Background: a toy robot's arm is posed by hand at the shoulder. This is the rear half of the left shoulder cap, with half of the pivot. x is from the robot's middle, h above the floor, d behind the seam.
- Chest: split at the same seam; flat side at x 49, from h 182 to 209; a 14.3 mm hole at h 197, whose inner face is at x 44.8, with free room behind it, 20 mm across and 3 mm deep.
- Friction ring, 11 mm inside, 2 mm cord, in that hole at x 46.9. It needs about a fifth of squeeze.
- Front half: 2 mm pegs at x 57 and 79, h 209; a 2.6 mm screw from behind at x 67, h 204.
- Upper arm: a tongue 11 mm wide, reaching d 2.2, from x 73.5, h 190 to that screw. The arm begins under a line from x 45, h 174 to x 98, h 208.
- Load: 70 N sideways at the hand, 88 mm below the pivot, or 6.2 N·m.
- 100,000 a year.

Splitting the cap through the pivot lets each half carry half a peg, flange and all, in a plain ABS moulding. The chest then traps the flange, and the arm can't be pulled off.

The peg is 14 mm across. Its groove goes down to 11.1 mm, so the ring has 1.6 mm of room for 2 mm of cord. A 7.6 mm bore keeps the wall at 1.75 mm under the groove.

Bent on its own, that groove would see about 59 MPa, too much for ABS. But the cap's flat inner edge stands only 0.3 mm off the chest and reaches 14 mm above and below the pivot. When the hand is pulled outward, it lands first, at the top of the chest's flat, 12 mm above the pivot, and the flange catches 7 mm below the pivot. The peg is then pulled off its middle, with 70 × (88 + 12) / (12 + 7) = 368 N: 368 / 51 mm² = 7 MPa of pull, and 368 × 7 / 105 mm³ = 25 MPa of bending. These 32 MPa leave little in hand below the 40 MPa or so at which ABS yields. This wants a test.

The cap's inner wall spans about 6 mm from the peg to the skin. At the 1.3 mm of the other walls it would be too weak: even if the pull spread evenly round the peg's 44 mm, it would see 6 × (368 / 44 × 6 / 2) / 1.3² = 89 MPa, twice what ABS bears. So it is 4 mm thick, and the bore stops just short of it. That alone is not enough: the thin skin props its outer edge but can't clamp it, so under the peg, where the pull gathers to 368 / 44 + 368 × 7 / 154 = 25 N/mm, it could still see 6 × (25 × 6) / 4² = 56 MPa.

So a second wall, 1.2 mm thick, stands 5 mm behind the thick one, and two slanting ribs, also 1.2 mm thick, run to it from behind the top and bottom of the peg. They meet 7 mm from the middle of the thick wall, and keep the peg from tilting. The second wall is loaded edge-on, with 368 × 7 / 7 = 368 N on 14 × 1.2 = 17 mm², or 22 MPa, and each rib along its length, with 368 / 2 × 8.8 / 5.4 = 300 N, or 18 MPa. The thick wall is then left with little more than the even pull, 6 × (368 / 44 × 6) / 4² = 19 MPa. It takes longer to cool than the rest, and may leave a slight sink mark at the cap's rim.

A peg that ran on inside the cap would trap the mould's core. These walls and ribs stand on the skin and end at the seam, so the core comes out. Each half bears half the pull, so the front half's designer is asked for the same 4 mm wall, second wall and ribs, and for a bore that stops at x 49.

A tube ends on the tongue at d 2.2 and clamps it when the screw is driven. The head lies in a well in that tube. Two sockets take the front half's pegs.

The model, in CadQuery:

```python
"""Left cap back.

y is the height above the floor, z the depth behind the seam. The cap is drawn at x from the robot's middle
and mirrored at the end, so the finished part lies at minus x.
"""

import math
import cadquery as cq

WALL = 1.3
RIB = 1.2
GAP = 0.2  # between mouldings that don't bear on each other
PIN_DRAFT = 0.7  # in bores, on pegs and on seats
LEAN = math.tan(math.radians(1.5))  # the draft of a skin at its seam
LEAD_IN = 0.3
SKIRT = 2.5  # a skin runs on so far past its seam
HIGH = 48  # clear above every skin
LOCATOR_D, LOCATOR_BOSS = 2, 4  # of the pegs that locate two halves
SIDES = -1, 1
SCREW_CLEAR = 2.9
WELL_D, TUBE_D = 5.4, 8.4  # a head lies in a well
CHEST_SIDE = 49
SHOULDER_Z = 197
PEG_D, PEG_GROOVE_D, PEG_FLANGE_D, PEG_FLANGE_T, PEG_BORE = 14, 11.1, 18, 2.4, 7.6
SLEEVE_X = 44.8
RING_X = 46.9
RING_CORD = 2
CAP = [(x, -z1, -z0, depth, 0.56) for x, z0, z1, depth in (
    (CHEST_SIDE + 0.3, 183.2, 211, 13.6), (52, 183, 215.5, 14.8), (56, 183.1, 220.6, 16.8), (62, 183, 224, 18.7), (69, 182.7, 225.3, 19.5),
    (78, 184.7, 223.2, 18), (85, 189.7, 218, 13.4), (89, 196, 211, 7.4), (90.4, 201.3, 205.6, 2.2))]
CAP_CUT = [(45, 174), (45, 150), (98, 150), (98, 208)]
CAP_PLATE = [(51.5, 188, 3), (61, 187.5, 3), (83.5, 201.5, 3), (82, 210.5, 5), (72, 212.5, 8), (64, 210.3, 8), (52, 210, 3)]
CAP_LINES = [[(80.3, 212.6), (82, 215), (83, 217.5)], [(66.3, 213), (65.3, 217), (63.5, 220.5)]]
CAP_SCREW, CAP_PEGS = (67, 204), [(57, 209), (79, 209)]
TONGUE_W, TONGUE_T = 11, 2.2  # by which the upper arm is clamped
CAP_TONGUE = (73.5, 190)
PEG_WALL, BRACE_GAP = 4, 5  # thickness of the inner wall, which bears the peg; the room between it and a second wall, which braces it


def between(keys, rows, at):
    k = min(max(sum(key <= at for key in keys), 1), len(keys) - 1)
    t = (at - keys[k - 1]) / (keys[k] - keys[k - 1])
    return [a + (b - a) * t for a, b in zip(rows[k - 1], rows[k])]


def runs(rows):
    """The distance along a skin to each of its rows."""
    run = [0]
    for a, b in zip(rows, rows[1:]):
        run.append(run[-1] + math.hypot(b[0] - a[0], max(abs(v - u) for u, v in zip(a[1:4], b[1:4]))))
    return run


def faired(rows):
    """Close rows on curves that pass through the given ones and never overshoot them."""
    run = runs(rows)
    steps = [b - a for a, b in zip(run, run[1:])]
    rates = [[(v - u) / h for u, v in zip(a, b)] for a, b, h in zip(rows, rows[1:], steps)]
    slopes = [rates[0], *([2 * p * q / (p + q) if p * q > 0 else 0 for p, q in zip(a, b)] for a, b in zip(rates, rates[1:])), rates[-1]]
    fine = []
    for k, h in enumerate(steps):
        for t in (i / 12 for i in range(12)):
            weights = ((1 + 2 * t) * (1 - t) ** 2, t * (1 - t) ** 2 * h, t * t * (3 - 2 * t), t * t * (t - 1) * h)
            fine.append([sum(w * v for w, v in zip(weights, column)) for column in zip(rows[k], slopes[k], rows[k + 1], slopes[k + 1])])
    return [*fine, list(rows[-1])]


def inset_rows(rows, inset):
    """The rows of the surface that lies so far inside the given one (outside, if negative)."""
    heights, moved = [r[0] for r in rows], []
    low, high, pick = heights[0], heights[-1], min if inset > 0 else max
    for y, *_, full in rows:
        y += inset * (1 - 2 * (y - low) / (high - low))
        levels = [min(max(y + inset * math.sin(math.radians(a)), low), high) for a in range(-90, 91, 6)]
        near = [(between(heights, rows, v), math.copysign(math.sqrt(max(inset ** 2 - (v - y) ** 2, 0)), inset)) for v in levels]
        moved.append([y, -pick(-r[1] - c for r, c in near), pick(r[2] - c for r, c in near), pick(r[3] - c for r, c in near), full])
    return moved


def half_oval(y, x0, x1, depth, full, tilt):
    """One section of a skin; it leans in from the seam, and tilts along y."""
    foot = 0.3
    rise, reach, lead = 3 * full * (depth + foot), 1.5 * full * (x1 - x0), 20 * SKIRT
    points = [(x1 + LEAN * SKIRT, -SKIRT), (x1, -foot), ((x0 + x1) / 2, depth), (x0, -foot), (x0 - LEAN * SKIRT, -SKIRT)]
    ways = [(-lead * LEAN, lead), (-rise * LEAN, rise), (-reach, 0), (-rise * LEAN, -rise), (-lead * LEAN, -lead)]
    points = [cq.Vector(x, y + tilt * z, z) for x, z in points]
    ways = [cq.Vector(x, tilt * z, z) for x, z in ways]
    arch = cq.Edge.makeSpline(points, tangents=ways, parameters=[0, 0.04, 1.04, 2.04, 2.08], scale=False)
    return cq.Wire.assembleEdges([arch, cq.Edge.makeLine(points[-1], points[0])])


def skin(inset=0.0):
    """The half body of the cap, or the one that lies so far inside it."""
    fine = inset_rows(faired(CAP), inset) if inset else faired(CAP)
    run, count = runs(fine), 22
    sections = []
    for i in range(count):
        row = between(run, fine, run[-1] * i / (count - 1))
        up = (row[0] - fine[0][0]) / (fine[-1][0] - fine[0][0])
        sections.append(half_oval(*row, math.tan(math.radians(PIN_DRAFT)) * (1 - 2 * up)))
    return cq.Solid.makeLoft(sections).moved(cq.Location((0, 0, 0), (0, 0, 1), -90))


def outline(corners, grow=0.0, z=0.0):
    """The edges round corners (x, y, radius), listed anticlockwise, grown all round."""
    points = [cq.Vector(c[0], c[1], z) for c in corners]
    arcs = []
    for k, (corner, p) in enumerate(zip(corners, points)):
        into, out = (p - points[k - 1]).normalized(), (points[(k + 1) % len(points)] - p).normalized()
        turn = math.atan2(into.cross(out).z, into.dot(out))
        outward = cq.Vector(into.y + out.y, -into.x - out.x, 0).normalized()
        p = p + outward * (grow / math.cos(turn / 2))
        radius = max(corner[2] + math.copysign(1, turn) * grow, 0.3) if len(corner) > 2 and corner[2] else 0
        back = radius * math.tan(abs(turn) / 2)
        arcs.append((p - into * back, p - outward * math.copysign(radius / math.cos(turn / 2) - radius, turn), p + out * back))
    edges = []
    for (start, middle, end), following in zip(arcs, [*arcs[1:], arcs[0]]):
        if (end - start).Length:
            edges.append(cq.Edge.makeThreePointArc(start, middle, end))
        edges.append(cq.Edge.makeLine(end, following[0]))
    return edges


def prism(corners, z0=-2 * SKIRT, z1=HIGH, draft=-PIN_DRAFT, grow=0.0):
    """An outline drawn from z0 to z1. It has its size at z = 0, and narrows upward (widens, with a negative draft)."""
    return cq.Solid.makeLoft(
        [cq.Wire.assembleEdges(outline(corners, grow - z * math.tan(math.radians(draft)), z)) for z in (z0, z1)], True)


def cone(at, d, z0, z1, draft=PIN_DRAFT):
    """A round boss or bore that is d across at z0, and narrows toward z1 (widens, with a negative draft)."""
    height = z1 - z0
    return cq.Solid.makeCone(d / 2, d / 2 - height * math.tan(math.radians(draft)), height, cq.Vector(*at, z0), cq.Vector(0, 0, 1))


def bar(a, b, width):
    """The outline of a strip from a to b, with round ends."""
    a, b = cq.Vector(*a, 0), cq.Vector(*b, 0)
    way = (b - a).normalized() * (width / 2)
    side = cq.Vector(-way.y, way.x, 0)
    return [(p.x, p.y, 0.45 * width) for p in (a - way - side, b + way - side, b + way + side, a - way + side)]


def spot(body, x, y):
    """Where a line of sight meets a body: the point, and the normal there."""
    sight = cq.Edge.makeLine(cq.Vector(x, y, 0), cq.Vector(x, y, HIGH))
    point = max((v.Center() for v in sight.intersect(body).Vertices()), key=lambda p: p.z)
    return point, max(body.Faces(), key=lambda f: f.Area()).normalAt(point)


def bevel(body, corners, lift, width):
    """A column on an outline, that narrows by width while it rises by lift above the skin."""
    columns, spans = [], []
    for edge in outline(corners):
        count = max(round(edge.Length() / 7), 3)
        spans.append((len(columns), count))
        for i in range(count):
            p, way = edge.positionAt(i / count), edge.tangentAt(i / count)
            on, normal = spot(body, p.x, p.y)
            inward = cq.Vector(-way.y * normal.z, way.x * normal.z, way.y * normal.x - way.x * normal.y).normalized() * width
            foot, top = (on + (normal * lift + inward) * share for share in (-0.3, 1.25))
            taper = cq.Vector(-way.y, way.x, 0) * (LEAN / 2)
            columns.append((cq.Vector(foot.x, foot.y, 1) - taper * (foot.z - 1), foot, top, cq.Vector(top.x, top.y, HIGH) + taper * (HIGH - top.z)))
    columns.append(columns[0])
    rings = []
    for points in zip(*columns):
        rings.append(cq.Wire.assembleEdges([
            cq.Edge.makeSpline(list(points[k:k + count + 1]), parameters=list(range(count + 1))) for k, count in spans]))
    return cq.Solid.makeLoft(rings, True)


def panel(body, corners, lift, width):
    """A raised panel with bevelled edges, that follows the skin."""
    return cq.Workplane(obj=skin(-lift)).intersect(cq.Workplane(obj=bevel(body, corners, lift, width)))


def groove(body, points, depth=0.4, width=1.3):
    """A round groove along points on a body."""
    radius = (width ** 2 / 4 + depth ** 2) / (2 * depth)
    plan = cq.Edge.makeSpline([cq.Vector(*p, 0) for p in points])
    count = max(round(plan.Length() / 2.5), 3)
    hits = [spot(body, p.x, p.y) for p in (plan.positionAt(i / count) for i in range(count + 1))]
    path = cq.Workplane("XY").spline([p + n * (radius - depth) for p, n in hits])
    start, way, normal = path.val().positionAt(0), path.val().tangentAt(0), hits[0][1]
    plane = cq.Plane(origin=start, xDir=normal - way * normal.dot(way), normal=way)
    return cq.Workplane(plane).circle(radius).sweep(path)


def rib(corners):
    """A rib or shelf that stands from the wall down to the seam."""
    return cq.Workplane(obj=prism(corners, 0))


def cap_outside():
    neck, floor, flange, slot = PEG_D / 2, PEG_GROOVE_D / 2, PEG_FLANGE_D / 2, RING_CORD / 2 + 0.25
    peg = [(0, SLEEVE_X - PEG_FLANGE_T - 0.5), (flange, SLEEVE_X - PEG_FLANGE_T), (flange, SLEEVE_X - 0.35), (neck, SLEEVE_X - 0.1), (neck, RING_X - slot - 0.15), (floor, RING_X - slot + 0.1),
           (floor, RING_X + slot - 0.1), (neck, RING_X + slot + 0.15), (neck, CHEST_SIDE + 1.5), (0, CHEST_SIDE + 1.5)]
    body = skin()
    part = cq.Workplane(obj=body).union(panel(body, CAP_PLATE, 0.7, 0.8))

    # The well in which the screw's head lies, with its clearance hole
    well = TONGUE_T + WALL
    part = part.cut(cq.Workplane(obj=cone(CAP_SCREW, WELL_D, well, HIGH, -PIN_DRAFT)))
    part = part.cut(cq.Workplane("XY", origin=(*CAP_SCREW, -2 * SKIRT)).circle(SCREW_CLEAR / 2).extrude(well + 1 + 2 * SKIRT))

    for line in CAP_LINES:
        part = part.cut(groove(body, line, depth=0.3))
    part = part.cut(cq.Workplane(obj=prism(CAP_CUT)))
    return part.union(
        cq.Workplane("XZ", origin=(0, SHOULDER_Z, 0))
        .polyline([(x, -r) for r, x in peg]).close()
        .revolve(360, (0, 0, 0), (1, 0, 0))
    )


def cap_inside():
    middle = CHEST_SIDE + 0.3 + PEG_WALL / 2  # of the inner wall
    brace = middle + PEG_WALL / 2 + BRACE_GAP  # the near face of the second wall
    room = cq.Workplane(obj=skin(WALL)).cut(cq.Workplane(obj=prism(CAP_CUT, grow=WALL)))

    # All that lies behind the seam
    room = room.union(
        cq.Workplane("XY", origin=(CHEST_SIDE, SHOULDER_Z, -HIGH)).box(220, 220, HIGH, centered=(True, True, False)))

    for x, thick in ((middle, PEG_WALL), (brace + RIB / 2, RIB)):  # both walls run right across the cap
        room = room.cut(rib(bar((x, 170), (x, 230), thick)))
    for s in SIDES:  # slanting ribs, from behind the peg's own wall to the second wall, keep the peg from tilting
        room = room.cut(rib(bar((middle, SHOULDER_Z + s * (PEG_D + PEG_BORE) / 4), (brace, SHOULDER_Z), RIB)))
    room = room.union(
        cq.Workplane(cq.Plane(origin=(SLEEVE_X - 4, SHOULDER_Z, 0), xDir=(0, 0, -1), normal=(1, 0, 0)))
        .circle(PEG_BORE / 2).extrude(CHEST_SIDE - SLEEVE_X + 4)  # stops short of the inner wall
    )

    # The notch that takes the tongue, and the tube of the screw well, with its tip on the tongue
    room = room.union(cq.Workplane(obj=prism(bar(CAP_TONGUE, CAP_SCREW, TONGUE_W), -1, TONGUE_T + 0.1, 0, 0.1)))
    room = room.cut(cq.Workplane(obj=cone(CAP_SCREW, TUBE_D, TONGUE_T, HIGH, -PIN_DRAFT)))

    # Sockets for the front half's pegs, with a lead-in at their mouths
    socket = LOCATOR_D + 0.15
    for at in CAP_PEGS:
        room = room.cut(cq.Workplane(obj=cone(at, LOCATOR_BOSS, 0, HIGH, -0.6)))
        room = room.union(cq.Workplane(obj=cone(at, socket, -1, 6)))
        room = room.union(cq.Workplane(obj=cone(at, socket + 2 * LEAD_IN + GAP, -GAP / 2, LEAD_IN + GAP, 45)))
    return room


result = cap_outside().cut(cap_inside()).mirror("YZ")
```
